- Outboard plate of a 50 mm wheel's inner roller row; it also holds the outer row off the axle's shoulder.
- Datum: wheel axis, with z = 0 in the plane of the roller axes, outward positive.
- Four rollers at radius 18.2, 13.6 mm across and 19 mm long, with 2.4 mm stubs reaching 11.8 mm from their middles. They must turn freely.
- A back plate meets it at z 0, with a 9.9 mm centre hole and four 2 mm screws at radius 20, between the rollers. It fits any way round and may have a 0.5 mm gate scar at radius 16.8.
- The axle is a 6.6 mm hexagon with its shoulder at z −1.5.
- The outer row's hub meets it at z 4.2 and must be keyed 45° round from this row. That hub sits on the same hexagon, with a corner toward one of its own rollers.
- 34 N on landing; 0.042 N m of drive. 800,000 a year.

The rollers must drop in from one side, so I split their bearings at z 0: this plate has one half of each 2.7 mm seat and the back plate the other. Four windows let the rollers through with 0.2 mm at each end.

That leaves four lobes, 3.9 mm thick, on a 1.5 mm middle. Their rim is at radius 24, a millimetre inside the tread, so it stays off the floor. Each lobe has a screw boss and, on the seam, a small pocket. The back's gate scar then finds room whichever way round it goes on.

The hub is 9.8 mm across and runs from the axle's shoulder to the outer row, so one screw can clamp both rows. It centres the back plate on its way. A dog and a notch on its end fit only one way and set the 45°. ABS is stiff enough, and everything draws along the axis.

CAD program (CadQuery, mm):

```python
"""Wheel middle."""

import math
import cadquery as cq

DRAFT = 1
THIN = 1.5  # the plate's middle
PLAY = 0.2  # at each end of a roller, and to spare over a gate's scar
GATE_ROOM = 0.5  # room for the scar of a gate
SMALL_PILOT = 1.6


def polar(radius, angle):
    return radius * math.cos(math.radians(angle)), radius * math.sin(math.radians(angle))


AXLE_HEX = 6.5
AXLE_SHOULDER = 63.5
WHEEL_D, ROLLER_D, ROLLER_LENGTH, ROLLERS = 50, 13.6, 17, 4
ROLLER_R = (WHEEL_D - ROLLER_D) / 2
INNER_ROW = 65
CORE_D = 9.6
CORE_END = 1
STUB_D = 2.4
STUB_L = 2.3
RIM_R = 24
LOBE_T = 3.9
HUB_D = 9.8
WHEEL_SCREW_R = 20
HUB_BOSS = 4.2
LOBE_BOSS = 5.3
BACK_GATE_R, GATE_POCKET_D = 16.8, 2.4  # a wheel's back is gated on its seam, over a pocket of the middle plate
STAGGER, DOG, DOG_R = 180 / ROLLERS, 1.4, 4.15  # the rows stand half a roller apart, keyed by dogs whose tips take the gates


def level(z):
    return cq.Workplane("XY", origin=(0, 0, z))


def lobes(radius, z=0):
    """A point in the middle of each lobe."""
    return level(z).polarArray(radius, 180 / ROLLERS, 360, ROLLERS)


def stub_bearings():
    """Across a window, the seats of a roller's two stubs."""
    reach = ROLLER_LENGTH / 2 + CORE_END + PLAY + STUB_L
    return cq.Workplane("XZ").center(ROLLER_R, 0).circle((STUB_D + 0.3) / 2).extrude(reach, both=True)


def window(z):
    """The outline of a roller's window."""
    end, deepest, corner = ROLLER_LENGTH / 2 + CORE_END + PLAY, ROLLER_R - ROLLER_D / 2 - 0.35, ROLLER_R - CORE_D / 2 - 0.7
    return (
        level(z)
        .moveTo(corner, -end)
        .threePointArc((deepest, 0), (corner, end))
        .lineTo(30, end)
        .lineTo(30, -end)
        .close()
    )


def dog(angle, z0, z1, notch=False):
    """A dog on the end of a hub, or the notch that takes it."""
    reach, half = (1.05, 17) if notch else (0.6, 14)
    inner, outer = DOG_R - reach, DOG_R + reach
    return (
        level(z0)
        .moveTo(*polar(inner, angle - half))
        .lineTo(*polar(outer, angle - half))
        .threePointArc(polar(outer, angle), polar(outer, angle + half))
        .lineTo(*polar(inner, angle + half))
        .threePointArc(polar(inner, angle), polar(inner, angle - half))
        .close()
        .extrude(z1 - z0)
    )


def hexagon(z):
    """The axle's hexagon, narrowing from z to the plate's underside."""
    corners_d = 2 * (AXLE_HEX + 0.25) / math.sqrt(3)
    return level(z).polygon(6, corners_d).extrude(-z, taper=0.5).rotate((0, 0, 0), (0, 0, 1), STAGGER)


# The turned plate
middle = (
    cq.Workplane("XZ")
    .moveTo(0, 0)
    .lineTo(RIM_R, 0)
    .lineTo(RIM_R, LOBE_T - 2.4)
    .tangentArcPoint((-2.4, 2.4))
    .lineTo(17.6, LOBE_T)
    .lineTo(15.4, THIN)
    .lineTo(0, THIN)
    .close()
    .revolve(360, (0, 0, 0), (0, 1, 0))
)

# The rollers' windows, the half bearings of their stubs, and a pocket in each lobe
pocket = (
    cq.Sketch()
    .polygon([(17.9, -1.8), (21.2, -5.6), (22.4, 0), (21.2, 5.6), (17.9, 1.8), (17.9, -1.8)])
    .vertices("<Y or >Y")
    .fillet(0.4)
)
cutters = [
    stub_bearings(),
    window(0).extrude(2),
    window(6).offset2D(0.6, "intersection").extrude(-4.7, taper=math.degrees(math.atan(0.6 / 4.7))),
    level(LOBE_T + 0.1).placeSketch(pocket).extrude(-1.5, taper=5).rotate((0, 0, 0), (0, 0, 1), 180 / ROLLERS),
]
for k in range(ROLLERS):
    for cutter in cutters:
        middle = middle.cut(cutter.rotate((0, 0, 0), (0, 0, 1), 360 * k / ROLLERS))

# The screws' bosses
bosses = (
    lobes(WHEEL_SCREW_R, 1.5)
    .circle(2.05)
    .extrude(LOBE_BOSS - 1.5, taper=math.degrees(math.atan(0.1 / (LOBE_BOSS - 1.5))))
    .faces(">Z")
    .edges()
    .fillet(0.8)
)
middle = middle.union(bosses).cut(lobes(WHEEL_SCREW_R).circle(SMALL_PILOT / 2).extrude(4.5))

# The hub
foot = AXLE_SHOULDER - INNER_ROW
middle = (
    middle.union(level(THIN).circle(HUB_D / 2).extrude(HUB_BOSS - THIN, taper=DRAFT))
    .union(level(0).circle(HUB_D / 2).extrude(foot, taper=0.5))
    .union(dog(STAGGER - 90, HUB_BOSS, HUB_BOSS + DOG))
    .cut(hexagon(foot))
    .cut(hexagon(HUB_BOSS))
    .cut(dog(STAGGER + 90, HUB_BOSS, HUB_BOSS - DOG - GATE_ROOM, notch=True))
    .cut(lobes(BACK_GATE_R).circle(GATE_POCKET_D / 2).extrude(GATE_ROOM + PLAY, taper=DRAFT))  # in each lobe, as the back goes on any way round
)

result = middle
```
